At the top of a robot's lift, this body joins two parallel links to a panning camera head, and houses the cable connection between them. 100 a year.

Datum: pan axis and the flat top face; x forward, y left.
- Links: two pins along y, at x -21, 34.6 mm down, and x 19, 100.6 mm down. Their bearings press on faces at y -53. Each pin enters with a 12 mm shank for 7.5 mm, then an M10 thread to 21 mm, and pulls 22 kN.
- Head: a spindle flange 64 mm across, four M5 screws on a 48 mm circle.
- Slip ring: 22 mm across, hanging 26 mm below the top, with a 20 mm plug under it that a hand must reach.
- The cable arrives from behind, 46 mm down; its 10 mm plug must pass.
- Cover: on the front face, at x 26, held by three M3 screws: two at y ±28, 91 mm down, and one at y 0, 6 mm down.
- Load: 5.6 kg of head, and an 80 N sideways push 94 mm above the top.
- Rain and dust.

The two pins must be parallel, and square to the pan axis, or the head leans as the lift rises. One block milled from 6061 keeps these faces together.

It is 70 mm wide, and two 36 mm bosses reach out to y -53. Each has an 8 mm deep seat for the pin's shank, so the seat takes the bending and the thread only pulls. The M10 thread runs on through 16 mm of metal. With 11 mm engaged, 22 kN shears it at about 90 MPa, which 6061 stands.

Inside is a room 58 mm wide and 76 mm high, open at the front, so the slip ring's plug can be reached by taking off one cover. The wall beside it is 6 mm thick on the left, and 9 mm on the right, where a 3 mm plate ties the two bosses together. The top is 12 mm, enough for M5 threads 8 mm deep without breaking through.

A 12 mm hole in the rear wall lets the plug pass, and is then closed by a rubber seal. On a bare flat front the cover would have to be bedded in sealant each time it is screwed on, to keep rain and dust out. So a ledge 2.5 mm wide and 1.3 mm deep runs round the front opening, and a ring of 2 mm closed-cell EPDM foam is stuck into it. The cover bears on the face outside the ledge, still at x 26, and squeezes the foam by 0.7 mm; foam is soft enough for three screws. The ledge is no wider because the threads of the two lower screws lie only 1.2 mm outside it. The cover's designer is asked to round the four corners of the cover's hollow to 8.5 mm, like the room's: square ones would reach 1 mm past the ledge, and let water round the foam. The rear is sloped below the cable, which saves weight at the end of the lift.

CAD program (CadQuery, mm):

```python
"""Carrier. X and Y are about the pan axis; Z is the height over the floor with the lift folded, and the flat top face lies at z = 898."""

import math
import cadquery as cq

PITCH = {3: 0.5, 5: 0.8, 10: 1.5}  # ISO metric coarse
LEAD_IN = 0.5  # chamfer on seats and shaft ends


def polar(r, angle):
    return r * math.cos(math.radians(angle)), r * math.sin(math.radians(angle))


def shifted(spots, by):
    return [(x + by[0], y + by[1]) for x, y in spots]


LOWER_L, LOWER_ANGLE, UPPER_L, UPPER_ANGLE = 340, 10, 555, 15.5
OFFSET_X, OFFSET_Z = 40, 66  # from a tie bar's pivot to its arm's
SHOULDER_TIE = (-11, 590)
ELBOW_TIE = shifted([polar(LOWER_L, 180 - LOWER_ANGLE)], SHOULDER_TIE)[0]
WRIST_TIE = shifted([polar(UPPER_L, UPPER_ANGLE)], ELBOW_TIE)[0]
WRIST = (WRIST_TIE[0] - OFFSET_X, WRIST_TIE[1] + OFFSET_Z)
SHAFT_BORE = 12
BAR_T = 20
UPPER_BAR_Y = -74
EYE_GAP = 1
PIN_D = 12
WRIST_SEAT = 8
CARRIER_TOP = 898
CARRIER_HALF = 35
CARRIER_FRONT = 196
CARRIER_BOSS_D = 36
CARRIER_SIDE = [(CARRIER_FRONT, CARRIER_TOP), (140, CARRIER_TOP), (120, 880), (120, 842), (170, 779), (CARRIER_FRONT, 779)]
CARRIER_ROOM, CARRIER_ROOM_X, CARRIER_CABLE_Z = (-29, 810, 29, 886), 150, 852
CARRIER_NICHE, CARRIER_NICHE_X = (-29, 840, 29, 880), 128
CARRIER_LEDGE, FOAM_GAP = 2.5, 1.3  # width of the gasket's ledge, and its depth, to which the cover squeezes 2 mm foam
CARRIER_PLATE, CARRIER_PLATE_T = [(130, 883), (193, 883), (193, 797), (176, 797), (130, 838)], 3
CARRIER_SCREWS = [(-28, 807), (28, 807), (0, 892)]
PAN_X = 170
SPINDLE_PCD = 48
SLIP_RING_D = 22


def about_carrier(spots):
    return shifted(spots, (-PAN_X, 0))


def tap_drill(m):
    return round(m - PITCH[m], 1)


face = UPPER_BAR_Y + BAR_T + EYE_GAP
pivots, front = about_carrier([WRIST, WRIST_TIE]), CARRIER_FRONT - PAN_X
(y0, z0, y1, z1), ledge = CARRIER_ROOM, CARRIER_LEDGE


def pocket(y0, z0, y1, z1, r, depth):
    """A cutter with rounded corners, from the front face inwards."""
    return (
        cq.Workplane("YZ", origin=(front, (y0 + y1) / 2, (z0 + z1) / 2))
        .rect(y1 - y0, z1 - z0)
        .extrude(-depth)
        .edges("|X")
        .fillet(r)
    )


plate = (
    cq.Workplane("XZ", origin=(0, -CARRIER_HALF, 0))
    .polyline(about_carrier(CARRIER_PLATE))
    .close()
    .extrude(CARRIER_PLATE_T)
    .edges("|Y")
    .fillet(2)
    .union(
        cq.Workplane("XZ", origin=(0, -CARRIER_HALF, 0))
        .pushPoints(pivots[1:])
        .circle(CARRIER_BOSS_D / 2)
        .extrude(CARRIER_PLATE_T)
    )
    # the radius that a cutter leaves in the corners between plate and boss
    .edges("|Y")
    .edges(cq.selectors.BoxSelector((0, -40, 799), (25, -30, 820)))
    .fillet(6.5)
)
bosses = (
    cq.Workplane("XZ", origin=(0, -CARRIER_HALF, 0))
    .pushPoints(pivots)
    .circle(CARRIER_BOSS_D / 2)
    .extrude(-CARRIER_HALF - face)
)

carrier = (
    cq.Workplane("XZ")
    .polyline(about_carrier(CARRIER_SIDE))
    .close()
    .extrude(CARRIER_HALF, both=True)
    .edges("|Y")
    .fillet(2)
    .union(plate)
    .union(bosses)
)

# pivots: a seat with a lead-in, then a thread, drilled deeper for the tap's lead
pivot_plane = cq.Workplane("XZ", origin=(0, face, 0))
thread_end = CARRIER_ROOM[0] - face
carrier = (
    carrier.copyWorkplane(pivot_plane)
    .pushPoints(pivots)
    .cskHole(PIN_D, PIN_D + 2 * LEAD_IN, 90, WRIST_SEAT)
    .copyWorkplane(pivot_plane)
    .pushPoints(pivots)
    .hole(10, thread_end)
    .copyWorkplane(pivot_plane)
    .pushPoints(pivots)
    .hole(tap_drill(10), thread_end + 2 * PITCH[10])
)

carrier = (
    carrier.cut(pocket(*CARRIER_ROOM, 8.5, CARRIER_FRONT - CARRIER_ROOM_X))  # room for the slip ring and plugs
    .cut(pocket(*CARRIER_NICHE, 8.5, CARRIER_FRONT - CARRIER_NICHE_X))
    .cut(pocket(y0 - ledge, z0 - ledge, y1 + ledge, z1 + ledge, 8.5 + ledge, FOAM_GAP))  # for the cover's foam gasket
)

# slip ring and spindle screws
top_plane = cq.Workplane("XY", origin=(0, 0, CARRIER_TOP))
carrier = (
    carrier.copyWorkplane(top_plane)
    .pushPoints([(0, 0)])
    .hole(SLIP_RING_D + 0.5, CARRIER_TOP - CARRIER_ROOM[3])
    .copyWorkplane(top_plane)
    .polarArray(SPINDLE_PCD / 2, 45, 360, 4)
    .hole(5, 8)
    .copyWorkplane(top_plane)
    .polarArray(SPINDLE_PCD / 2, 45, 360, 4)
    .hole(tap_drill(5), 8 + 2 * PITCH[5])
)

# cover screws and cable
front_plane = cq.Workplane("YZ", origin=(front, 0, 0))
carrier = (
    carrier.copyWorkplane(front_plane)
    .pushPoints(CARRIER_SCREWS)
    .hole(3, 7)
    .copyWorkplane(front_plane)
    .pushPoints(CARRIER_SCREWS)
    .hole(tap_drill(3), 7 + 2 * PITCH[3])
    .copyWorkplane(cq.Workplane("YZ", origin=(CARRIER_NICHE_X - PAN_X, 0, 0)))
    .pushPoints([(0, CARRIER_CABLE_Z)])
    .hole(SHAFT_BORE, CARRIER_NICHE_X - CARRIER_SIDE[2][0])
)

result = carrier
```
